This case joins the two halves of a right-angle gearbox and holds two 38 mm bevel gears whose axes cross at 90°; all distances run from that crossing, and 1,500 are needed a year. On the output axis a ring with a 46 mm recess, 3.3 deep, seats at 40 mm, a bearing carrier (40 mm pilot from 20, M42 x 1 thread from 30 to 39) screws in and moves by 0.3 mm, and a 22 x 7 mm bearing floats from 17 to 24 mm behind the crossing. On the motor axis an adapter with a 46 mm recess, 11.5 deep, seats at 36 mm and clamps, through a 0.5 mm shim, two 42 x 12 mm bearings lying from 23 to 47 mm on another 0.5 mm shim, and each joint has four M4 screws on a 53 mm circle, the first 34° above the other axis, reaching 12 mm in at the ring and 10 mm at the adapter, in a slot 70 mm high.

Two sets of bores must meet at a true right angle, so I mill the housing from 6061 billet, 60 mm high, and black anodise it with the fits masked. Apart from the thread relief, every bore steps outward, so each axis is machined from its own open end.

Spigots of 45.99 mm centre both neighbours. The motor-side boss stops at 46.5 mm, so the bearings stand 0.5 mm proud and the adapter clamps them, not the boss. Their bore starts at 22.5 mm, which leaves a 1.5 mm ledge for the shim.

The M42 thread ends in a 42.4 mm relief, and 8 mm of plain 40 mm bore beyond it centres the carrier. The tail bearing has 0.5 mm free behind it, so it can float. M4 threads are 13 mm deep at the ring and 12 mm at the adapter. In the inside corner the two holes 34° above the axes lie at the same height: with a 14 mm thread, drilled 16.5 mm, the ring's hole breaks into the adapter's by 0.7 mm. So the ring's four holes are drilled only 15 mm deep, which leaves 0.8 mm between the two. Their threads still run 1 mm past the screws, and the 2 mm drilled beyond them calls for a bottoming tap. The unused rear corner is cut off at 22 mm, which saves weight and still leaves about 1.8 mm beside the tail bore. The inside corner has a 3 mm radius for the cutter.

CAD program (build123d, mm):

```python
"""Angle housing."""

from math import radians, tan
from build123d import *

FRAME = 60
HALF = FRAME / 2
RING_END = 41
APEX = 81  # where the two axes meet; it and RING_END count from the gearbox's mounting face, all other places from this point
CORNER = 4.5  # chamfer along angle housing and adapter
SLOPE = 22  # the cut rear corner
NOTCH_R = 3  # between the two legs
EDGE, BREAK = 0.5, 0.3  # chamfers: on spigots and bores; along the case's seams
SPIGOT_D = 46
SPIGOT_H = 3
SLIP = 0.01
SHIM_T = 0.5  # each is picked at assembly by its measured thickness, to 0.01
SCREW = 4
SCREW_PCD, PAIR_ANGLE = 53, 11
LONG_ANGLE = 45 - PAIR_ANGLE
CASE_TAP, LONG_TAP = 12, 13  # depths of thread
CORE = {4: 3.3, 5: 4.2}  # tap drills
TAP_ROOM, LONG_ROOM = 2.5, 2  # drilled beyond a thread; less at the ring, to stay clear of the adapter's hole in the inside corner
HUB_BEARING = (20, 42, 12)  # a matched pair of 7004A back to back, preloaded when clamped; load centres 30 apart
TAIL_BEARING = (7, 22, 7)  # 627
BEVEL_OD = 38
BEVEL_BACK = 23
BEVEL_ROOM = [(BEVEL_OD + 1, 13.5), (33, 10)]  # diameter and floor of the bores round each gear
TAIL_START = -17
TAIL_END = TAIL_START - TAIL_BEARING[2]
TAIL_FLOOR = TAIL_END - 0.5  # the 627 floats in the housing
TAIL_ROOM_D, TAIL_RELIEF_D, TAIL_RELIEF_H = 23, 18, 1
TAIL_LEAD = (TAIL_ROOM_D - TAIL_BEARING[1]) / 2 / tan(radians(59))  # the drill's point leads the 627 in
SEAT_D = 40
SEAT_THREAD = 42
SEAT_START = 20
SEAT_RELIEF_D, SEAT_RELIEF_START, SEAT_RELIEF_END = 42.4, 27, 29  # in the housing
SEAM = 36
MESH_SHIM_AT = BEVEL_BACK - SHIM_T  # under the outer rings, it sets the contact pattern; the hub draws out by hand, and its gear passes the shim
HUB_BEARINGS_END = BEVEL_BACK + 2 * HUB_BEARING[2]
BOSS_END = HUB_BEARINGS_END - 0.5  # the angle housing's boss holds both bearings and centres the adapter
CUT = Mode.SUBTRACT
UP = (Align.CENTER, Align.CENTER, Align.MIN)


def rod(d, z0, z1, mode=Mode.ADD):
    """A cylinder on the z axis, between two heights."""
    with Locations((0, 0, min(z0, z1))):
        Cylinder(d / 2, abs(z1 - z0), align=UP, mode=mode)


def cone(d0, d1, z0, z1, mode=Mode.ADD):
    """A cone on the z axis, from a lower height to a higher one."""
    with Locations((0, 0, z0)):
        Cone(d0 / 2, d1 / 2, z1 - z0, align=UP, mode=mode)


def tapped(d, depth, room=TAP_ROOM):
    """A blind tapped hole down from the current places."""
    with Locations(Rot(X=180)):
        Cylinder(d / 2, depth, align=UP, mode=CUT)
        Cylinder(CORE[d] / 2, depth + room, align=UP, mode=CUT)
        with Locations((0, 0, depth + room)):
            Cone(CORE[d] / 2, 0, CORE[d] / 2 / tan(radians(70)), align=UP, mode=CUT)


def four(pcd, angle):
    return PolarLocations(pcd / 2, 4, angle)


TO_SUN = Plane((0, 0, 0), (0, 1, 0), (-1, 0, 0))
TO_MOTOR = Plane((0, 0, 0), (-1, 0, 0), (0, 1, 0))
RING_FACE = APEX - RING_END
PLAN = [(-RING_FACE, -HALF), (HALF - SLOPE, -HALF), (HALF, SLOPE - HALF), (HALF, SEAM), (-HALF, SEAM), (-HALF, HALF), (-RING_FACE, HALF)]

spigot, bore, nose = SPIGOT_D - SLIP, HUB_BEARING[1], RING_FACE + SPIGOT_H
with BuildPart() as housing:
    with BuildSketch() as plan:
        Polygon(*PLAN, align=None)
        fillet(plan.vertices().sort_by_distance((-HALF, HALF, 0))[0], NOTCH_R)
    extrude(amount=HALF, both=True)
    chamfer([e for e in housing.edges().filter_by(Plane.XY) if -RING_FACE + 0.1 < e.center().X and e.center().Y < SEAM - 0.1], CORNER)
    chamfer(housing.edges().group_by(Axis.X)[0] + housing.edges().group_by(Axis.Y)[-1], BREAK)
    for side, face, end in ((TO_SUN, RING_FACE, nose), (TO_MOTOR, SEAM, BOSS_END)):
        with Locations(side):
            rod(spigot, face, end - EDGE)
            cone(spigot, spigot - 2 * EDGE, end - EDGE, end)
            for d, floor in BEVEL_ROOM:
                rod(d, floor, end, CUT)
    with Locations(TO_SUN):
        rod(SEAT_THREAD, SEAT_RELIEF_END, nose, CUT)
        rod(SEAT_RELIEF_D, SEAT_RELIEF_START, SEAT_RELIEF_END, CUT)
        rod(SEAT_D, SEAT_START - 1, nose, CUT)
        rod(TAIL_ROOM_D, TAIL_START, nose, CUT)
        cone(TAIL_BEARING[1], TAIL_ROOM_D, TAIL_START - TAIL_LEAD, TAIL_START, CUT)
        rod(TAIL_BEARING[1], TAIL_FLOOR, TAIL_START, CUT)
        rod(TAIL_RELIEF_D, TAIL_FLOOR - TAIL_RELIEF_H, TAIL_FLOOR, CUT)
    with Locations(TO_MOTOR):
        rod(bore, MESH_SHIM_AT, BOSS_END, CUT)
        cone(bore, bore + 2 * EDGE, BOSS_END - EDGE, BOSS_END, CUT)
    with Locations(TO_SUN.offset(RING_FACE)), four(SCREW_PCD, -LONG_ANGLE):
        tapped(SCREW, LONG_TAP, LONG_ROOM)
    with Locations(TO_MOTOR.offset(SEAM)), four(SCREW_PCD, LONG_ANGLE):
        tapped(SCREW, CASE_TAP)

result = housing.part
```
